The transmitter of a toy quadcopter is carried and hung up by a handle on its top edge. Datum: middle of the case at its foot, y up, z forward from the seam between the case halves, in mm.

- Case: top edge at y 121.6. The halves close on the handle at (±44, 111.5), where a 2 mm screw from the back passes through each place. The gap there runs from z -8 to z -4.7 and is 13.8 wide at the back and 14.0 at the front.
- An antenna stub stands on the centre line at z 0, up to 7.8 in radius, from y 139.5 to 175. Its plinth reaches back to z -8.4. A hood behind it is 23.8 wide either side, up to y 133.
- Load: the transmitter with its cells, about 290 g, swung by a teenager.
- The back is seldom seen; the front and top are.
- Rounded where the hand goes. 100,000 a year.

The static load is only 0.29 x 9.81 = 2.8 N, so the handle's shape is set by the hand, the antenna and the mould. I mould it in ABS as one piece with an open back. The core then forms the whole hollow, no slide is needed, and the walls stay near 1.6 mm, save for 1.0 mm under the bar's grooves and the solid tongues.

Two legs rise outside the hood. They are 20.6 mm wide at the case and 8.6 mm at the top, so they are widest where a swing bends them most. They lean back as they rise and carry the bar behind the antenna, with its centre at z -21. The bar's rounded front has a radius of 4.3 mm and five shallow grooves for grip. Its open back ends in two rims at z -25, just where the fingers close round the bar. Square edges there would press into the fingers, so all four have a radius of 0.4 mm along the bar; the 1.0 mm wall under the grooves has no room for much more. The core forms these rounds too, so the mould parts at z -24.6 there.

Under each leg a tongue 13.4 mm wide and 3.3 mm thick reaches into the case and fills the gap between the halves. The case's own screw passes through a 2.3 mm hole in it, so the handle is held without extra screws.

The model, in CadQuery:

```python
"""Handle."""

import math
import cadquery as cq

TX_TOP = 121.6
TX_WALL = 1.6
HANDLE_ROWS = [(TX_TOP + 0.05, 33.6, 54.2, -8, 8.8), (125.5, 35, 50.8, -10.1, 5.9), (131, 35, 48, -13, 2.4), (141, 33.6, 44.2, -19, -5.6), (150, 32, 41.4, -25, -13.2), (156.4, 31, 39.6, -25, -18.2)]
BAR_Y, BAR_Z, BAR_R, BAR_GROOVES = 155, -21, 4.3, (-28, -14, 0, 14, 28)
BAR_EDGE = 0.4                               # radius on the edges of the bar's two rims, for the fingers
TX_CLEAR_D = 2.3
CASE_SCREWS = [(s * x, y, z0, z1) for x, y, z0, z1 in ((61.5, 18, 9, 9), (44, 111.5, -8, -4.7)) for s in (1, -1)]
TONGUE = 13.4


def polar(r, angle):
    return r * math.cos(math.radians(angle)), r * math.sin(math.radians(angle))


def lean(height, angle):
    return abs(height) * math.tan(math.radians(angle))


def behind_handle():
    """All that lies behind the handle's open back."""
    rim = [(90, HANDLE_ROWS[0][3]), *((y, back) for y, _, _, back, _ in HANDLE_ROWS[:-1]), (190, HANDLE_ROWS[-1][3])]
    return cq.Workplane("YZ", origin=(-90, 0, 0)).polyline([*rim, (190, -70), (90, -70)]).close().extrude(180)


def handle_body(wall=0):
    """Two legs and the grooved bar, or the hollow in their backs."""
    sections = []
    for k, (y, inner, outer, back, front) in enumerate(HANDLE_ROWS):
        foot, taper = wall * (k == 0), max(1.5 - 0.45 * k, 0.4)      # the hollow starts a wall above the flared foot, which has more draft
        a, b, top, deep = inner + 1.1 * wall + 0.5 * foot, outer - 1.15 * wall - foot, front - 1.3 * wall - 0.6 * foot, back - 4
        corners = [(a - 0.3, deep), (b + 0.3, deep), (b - taper, top), (a + taper, top)]
        points = [(x, y + (k == 0) * (wall + lean(z - back, 1.5)), z) for x, z in corners]
        face = cq.Face.makeFromWires(cq.Wire.makePolygon(points, close=True))
        front_corners = sorted(face.Vertices(), key=lambda v: v.Z)[-2:]
        sections.append(face.fillet2D(2.4 - wall, front_corners).outerWire())
    leg = cq.Solid.makeLoft(sections)

    end = HANDLE_ROWS[-1][2] + 0.9 - wall
    rows = [(end - 2.4, BAR_R), (end - 0.9, BAR_R - 0.5), (end, BAR_R - 1.8)]
    rows += [] if wall else [(x + dx, BAR_R - dr) for x in BAR_GROOVES for dx, dr in ((-1, 0), (0, 0.6), (1, 0)) if x + dx >= 0]
    sections = []
    for x, r in sorted({(s * x, r - wall) for x, r in rows for s in (1, -1)}):
        a, b, c = ((BAR_Y + u, BAR_Z + v) for u, v in (polar(r, t) for t in (3, 90, 177)))
        drop, turn = c[1] - HANDLE_ROWS[-1][3] - 0.12, 3 if wall else -1.5      # just before the cut back the outside turns in and the hollow turns out, which rounds the rims
        p, q = (c[0] - 0.05 * drop, c[1] - drop), (a[0] + 0.05 * drop, a[1] - drop)
        outline = (
            cq.Workplane("YZ", origin=(x, 0, 0))
            .moveTo(*a)
            .threePointArc(b, c)
            .lineTo(*p)
            .lineTo(p[0] - turn, p[1] - abs(turn) / 3)
            .lineTo(q[0] + turn, q[1] - abs(turn) / 3)
            .lineTo(*q)
            .close()
        )
        face = cq.Face.makeFromWires(outline.val())
        rims = sorted(face.Vertices(), key=lambda v: v.Z)[2:4]
        sections.append(face.fillet2D(BAR_EDGE, rims).outerWire())
    bar = cq.Solid.makeLoft(sections, True)
    return cq.Workplane(obj=bar).union(cq.Workplane(obj=leg)).union(cq.Workplane(obj=leg.mirror("YZ")))


handle = handle_body().cut(handle_body(TX_WALL)).cut(behind_handle())
for x, y, z0, z1 in CASE_SCREWS[2:]:                   # tongues that the case's upper screws pass through
    tongue = (
        cq.Workplane("XY", origin=(x, y + 3.6, z0))
        .rect(TONGUE, 15.6)
        .extrude(z1 - z0)
        .edges("|Z")
        .fillet(1)
    )
    screw = cq.Workplane("XY", origin=(x, y, z0)).circle(TX_CLEAR_D / 2).extrude(z1 - z0)
    handle = handle.union(tongue).cut(screw)

result = handle
```
